As the contacts of a 690 V air circuit breaker open, the arc has to jump from the moving fingers to a metal rail at the front of the arc chute and climb it into a stack of steel splitters. That rail slides down the chute's foremost groove, which tapers from 3.6 mm wide and 80.5 mm across at the baffle to 2 mm and 78.9 mm at its foot, on to two ledges, with a baffle 75 mm above them and the next splitter 7 mm behind; between the ledges a way 72 mm wide is open downward. Taking the groove's middle and the ledges as datum, the open fingers, 16 mm wide together, stand with their tops level with the ledges and their front faces 26 mm behind there, and 29 mm behind at 15 mm further down, the arc may peak at 165 kA for some milliseconds, and the yearly need is 8,000.

The arc needs somewhere to land near the open fingers and an unbroken way up from there. A plain plate in the groove would end at ledge height, 25 mm from them, so the runner has a horn that reaches down and back.

The horn is 40 mm wide and passes between the ledges. It bends out by 65° and then falls at 25° to the horizontal. Its tip ends 15 mm below the ledges and 15 mm behind the groove, about 13 mm from the fingers. The arc crosses that gap and runs up the slope on to the plate.

The plate is 78.8 mm wide and 75 mm high, so groove, ledges and baffle hold it without screws. It is 1.9 mm mild steel, which draws the arc by its magnetism, and is nickel-plated. Plate and horn are blanked as one flat piece, and the single bend, with an inside radius of one thickness, is made on the brake.

The model, in CadQuery:

```python
"""Front arc runner."""

import math

import cadquery as cq

THIN = 1.9
SPLITTER_HALF, SPLITTER_Z = 39.4, (262, 337)
RUNNER_W = 40

high = SPLITTER_Z[1] - SPLITTER_Z[0]
plate = (
    cq.Workplane("XZ")
    .center(0, high / 2)
    .rect(2 * SPLITTER_HALF, high)
    .extrude(THIN / 2, both=True)
    .edges("|Y")
    .fillet(1)
)

# The runner's section in (y, z): down from the plate, then out at 25 degrees below level
slope = math.radians(25)
tip = (-THIN / 2 + 17 * math.cos(slope), -8 - 17 * math.sin(slope))
inner_z = -8 + THIN * math.tan((math.pi / 2 - slope) / 2)
runner = (
    cq.Workplane("YZ")
    .polyline([
        (-THIN / 2, 1),
        (-THIN / 2, -8),
        tip,
        (tip[0] + THIN * math.sin(slope), tip[1] + THIN * math.cos(slope)),
        (THIN / 2, inner_z),
        (THIN / 2, 1),
    ])
    .close()
    .extrude(RUNNER_W / 2, both=True)
    .edges(cq.selectors.NearestToPointSelector((0, -THIN / 2, -8)))
    .fillet(2 * THIN)
    .edges(cq.selectors.NearestToPointSelector((0, THIN / 2, inner_z)))
    .fillet(THIN)
)

result = plate.union(runner)
```
